Four of these aerial rods stand on a 230 mm circle on a satellite's metal deck and together send at 435 MHz; eight are needed a year. Each stands in an insulator with an 8 mm bore that reaches from 16 mm below the deck's top face to 6 mm above it, and a 3 mm pin crosses the insulator 3 mm above that face to hold the rod and fix its direction. The cable's core arrives underneath on a tag with an M4 hole, which must touch bare metal, and the launch shakes everything at 10 g.

A quarter wave at 435 MHz is 172 mm. The rod runs 62 mm up from the deck to its knee and 109 mm on from there, 171 mm in all, with the upper part leaning 38 degrees outward. That also brings the tip down to about 148 mm above the deck.

Aluminium 6061 rod of 7.94 mm slides into the insulator. It is bent in the softer T4 temper, on a 16 mm radius, and aged to T6 afterwards, so the knee doesn't crack and the rod ends up strong. It weighs about 25 g, so 10 g pulls with only 2.5 N.

The foot ends 1 mm below the insulator, so the tag is clamped on the rod and not on plastic. Its M4 thread is 9 mm deep and stops short of the cross hole. That hole is 2.97 mm, to grip the pin.

CAD program (FreeCAD, mm):

```python
"""Whip."""

import math
import FreeCAD as App
import Part
from FreeCAD import Vector

PITCH = {2.5: 0.45, 3: 0.5, 4: 0.7, 5: 0.8, 6: 1.0, 8: 1.25}
ROD_D = 7.938
ROD_R = 16
ROD_TAP = 9
WHIP_UP, WHIP_OUT, WHIP_LEAN = 62, 109, 38  # from the deck's top face (z = 0) to the knee, from the knee to the tip
FOOT_T = 6
FOOT_DROP = 16
ROD_FOOT = -FOOT_DROP - 1
ROD_PIN = 3
X, Y, Z = Vector(1, 0, 0), Vector(0, 1, 0), Vector(0, 0, 1)


def polar(radius, bearing):
    return radius * math.cos(math.radians(bearing)), radius * math.sin(math.radians(bearing))


def drilled(d, depth):
    tip = -depth - d / 2 / math.tan(math.radians(59))
    section = Part.makePolygon([
        Vector(0, 0, 0),
        Vector(d / 2, 0, 0),
        Vector(d / 2, 0, -depth),
        Vector(0, 0, tip),
        Vector(0, 0, 0),
    ])
    return Part.Face(section).revolve(Vector(0, 0, 0), Z, 360)


def tapped(d, depth):
    """A blind thread on its tap drill, which goes two and a half pitches deeper."""
    drill = drilled(round(d - PITCH[d], 2), depth + 2.5 * PITCH[d])
    thread = Part.makeCylinder(d / 2, depth, Vector(0, 0, -depth))
    return drill.fuse(thread).removeSplitter()


def bent_rod(foot, knee, tip):
    along = (tip - knee).normalize()
    lean = math.degrees(Z.getAngle(along))
    setback = ROD_R * math.tan(math.radians(lean / 2))
    bend_start = knee - Z * setback
    bend_end = knee + along * setback

    lower = Part.makeCylinder(ROD_D / 2, (bend_start - foot).Length, foot, Z)
    section = Part.Face(Part.Wire(Part.makeCircle(ROD_D / 2, bend_start, Z)))
    bend = section.revolve(bend_start + X * ROD_R, Y, lean)
    upper = Part.makeCylinder(ROD_D / 2, (tip - bend_end).Length, bend_end, along)
    rod = lower.fuse([bend, upper]).removeSplitter()

    ends = [
        e for e in rod.Edges
        if isinstance(e.Curve, Part.Circle)
        and min((e.Curve.Center - foot).Length, (e.Curve.Center - tip).Length) < 0.001
    ]
    rod = rod.makeChamfer(0.5, ends)
    return rod.cut(tapped(4, ROD_TAP).rotated(Vector(0, 0, 0), X, 180).translated(foot))


ROD_PIN_AT = Vector(0, 0, FOOT_T / 2)
ROD_PIN_SEAT = ROD_PIN - 0.03

out, up = polar(WHIP_OUT, 90 - WHIP_LEAN)
whip = bent_rod(Vector(0, 0, ROD_FOOT), Vector(0, 0, WHIP_UP), Vector(out, 0, WHIP_UP + up))
whip = whip.cut(Part.makeCylinder(ROD_PIN_SEAT / 2, 2 * ROD_D, ROD_PIN_AT - Y * ROD_D, Y))

result = whip
Part.show(result)
```
